- Bracket that holds a shallow control box to the front of a steel cabinet. One stands inside each long side of the box, and the same part should fit left and right.
- Datum: the middle of the box, on the cabinet's front face.
- Cabinet front: 1 mm 304 sheet. An opening for wiring has its edges 39 mm either side of the datum. An M5 earth stud, pressed in flush with the front face, sits 47 mm to the right of the datum and 18 mm above it.
- Box: inner faces of its sides at 53 mm either side; back of its front plate 19 mm out from the cabinet. Two M3 × 6 screws enter through each 1 mm side, 134 mm above and below the datum and 11 mm out from the cabinet.
- The box is taken off for service, so the threads must last.
- Load: the box with its gauge and board, about 1 kg. Pushes on the box go through its own rims.
- Wiped with ethanol. 1,200 a year.

The space between the opening and the box's side is 14 mm wide, and it has to hold both a foot to weld and a face to screw to. A bent angle does this with one fold.

The foot is 13.5 mm wide. The upright's outer face stands 0.2 mm inside the box's side, so the box slides over it, and the foot ends 0.3 mm short of the opening. Past the bend, 10.5 mm of flat remains for spot welds. On the right the foot covers the earth stud, so the welds there keep clear of it. 304 welds to the cabinet's own steel and needs no coating.

The upright is 16 mm high, which leaves 3 mm under the box's front plate. Its two 4.2 mm holes take self-clinching M3 nuts, because a thread cut in 1.5 mm sheet would have only three turns and would wear with service. The nuts' 0.9 mm shanks sink into the sheet from the inner side, so the face towards the box stays flat. They must be the hardened kind sold for stainless sheet, as plain ones don't bite into 304.

The angle is 308 mm long, 20 mm past each screw. Its two halves are alike, so it fits either side when turned round.

The model, in CadQuery:

```python
"""Cleat. Spot-welded beside the panel's opening; the control box is screwed to its upright leg.

Drawn as the right-hand one. The origin lies on the cabinet's front face, in line with the upright's outer face,
52.8 mm to the right of the brief's datum. x points to the box's side, y up and z out of the cabinet.
"""

import cadquery as cq

CLINCH = {3: (4.2, 6.3, 1.5), 4: (5.4, 7.9, 2), 6: (8.7, 11, 4)}  # self-clinching nuts: hole, body, height
BOX_D = 20
BOX_SCREW_Z, BOX_SCREW_Y, CLEAT_T, CLEAT_W = 134, 11, 1.5, 13.5

CLEAT_L = 2 * BOX_SCREW_Z + 40


def panel_angle(length):
    """A right-angled flange with an inner radius of CLEAT_T."""
    t, height = CLEAT_T, BOX_D - 4
    return (
        cq.Workplane("XZ")
        .moveTo(-CLEAT_W, 0)
        .lineTo(-2 * t, 0)
        .tangentArcPoint((0, 2 * t), relative=False)
        .lineTo(0, height)
        .lineTo(-t, height)
        .lineTo(-t, 2 * t)
        .tangentArcPoint((-2 * t, t), relative=False)
        .lineTo(-CLEAT_W, t)
        .close()
        .extrude(length / 2, both=True)
    )


screw_holes = (
    cq.Workplane("YZ")
    .pushPoints([(s * BOX_SCREW_Z, BOX_SCREW_Y) for s in (-1, 1)])
    .circle(CLINCH[3][0] / 2)
    .extrude(2 * CLEAT_T, both=True)
)

cleat = panel_angle(CLEAT_L).cut(screw_holes)

result = cleat
```
